A servo rotor turns at up to 6000 rpm with twenty bonded magnets, in two rows of ten. If a bond lets go or a magnet chips, nothing may reach the stator. Design the part that prevents it.

The magnets measure 37.4 mm across their crowns, and each weighs 3.6 g with its centre about 17 mm from the axis. A ring 37.5 mm across and 2 mm thick closes each end of the rotor, which is 46 mm long over both rings. The stator's bore is 39 mm, and at least 0.4 mm a side must stay free for running. Whatever goes into that gap must not short the magnets' field. Adhesive is available on the line.

Between magnets and stator there is 0.8 mm a side, and 0.4 of it must stay open. A thin tube fits: 38 mm outside, 37.7 inside, so its wall is 0.15 and the running gap 0.5.

At 6000 rpm one magnet pulls with 0.0036 x 628² x 0.017 = 24 N. Ten in a row put 240 / 2π = 38 N of hoop tension on 0.15 x 20.5 mm of wall, about 12 MPa. That is small for stainless 304, which is also close to non-magnetic and so does not short the poles.

The bore clears the magnets by 0.15 mm a side and the end rings by 0.1. The tube therefore slides on over the ring without scraping the magnets, and adhesive fills the space. At 46 mm it covers both rings, so no magnet end is exposed. It is plain drawn tube cut to length.

The model, in OpenSCAD:

```openscad
// Magnet sleeve.

$fn = 192;

sheet_t = 0.35;
sheets = 120;
stack_z = 21.5;
stack_l = sheets * sheet_t;
rotor_d = 38;
sleeve_t = 0.15;  // the sleeve clears the bonded magnets by 0.15 a side
balance_t = 2;
stack_end = stack_z + stack_l;
core_z = stack_z - balance_t;
core_end = stack_end + balance_t;
sleeve_bore = rotor_d - 2 * sleeve_t;
length = core_end - core_z;

module ring(d, bore, length) {
    linear_extrude(height = length)
        difference() {
            circle(d = d);
            circle(d = bore);
        }
}

ring(rotor_d, sleeve_bore, length);
```
